In a small fan motor the magnet turns outside the windings, and this part holds it and closes its magnetic circuit from pole to pole at up to 1,850 rpm. The magnet is a ring, 36.7 mm outside and 13.5 mm high, that has to end flush with this part's open rim; a plastic hub is moulded round the outside, which leaves room for 39 mm in diameter and 16 mm in height, and at the closed end the hub's boss, up to 7.1 mm across, passes through on the axis with the shaft inside it. The yearly need is 200,000.

Closing a magnetic circuit calls for soft steel, and at this volume a thin drawn cup is the cheap way to shape it. The cup is 0.6 mm steel DC01, 38 mm outside and 15.5 mm high, zinc plated against rust.

Its bore of 36.8 mm leaves 0.05 mm all round for glue on the magnet. Inside it is 14.9 mm deep, so a magnet flush with the rim ends 1.4 mm short of the floor. The inner bottom radius of 1.5 mm overlaps the magnet's end by only 0.1 mm, where it has hardly begun to curve in, so the magnet doesn't ride up on it.

The blank is about √(37.4² + 4 × 37.4 × 15.2) = 61 mm across, 1.6 times the cup, which one draw can manage. A 10 mm hole in the floor clears the hub's boss by 1.4 mm or more all round.

CAD program (OpenSCAD, mm):

```openscad
// Rotor cup.

$fn = 96;

CUP_D = 38;
CUP_H = 15.5;
CUP_T = 0.6;
CUP_R = 1.5;
CUP_HOLE = 10;

eps = 0.01;

// half section of a cylinder with a rounded top edge
module rounded_section(radius, height, fillet) {
    hull() {
        square([radius, height - fillet]);
        square([radius - fillet, height]);
        translate([radius - fillet, height - fillet])
            circle(r = fillet);
    }
}

// the floor is at the top
rotate_extrude()
    difference() {
        rounded_section(CUP_D / 2, CUP_H, CUP_R + CUP_T);
        translate([0, -eps])
            rounded_section(CUP_D / 2 - CUP_T, CUP_H - CUP_T + eps, CUP_R);
        translate([-eps, -eps])
            square([CUP_HOLE / 2 + eps, CUP_H + 2 * eps]);
    }
```
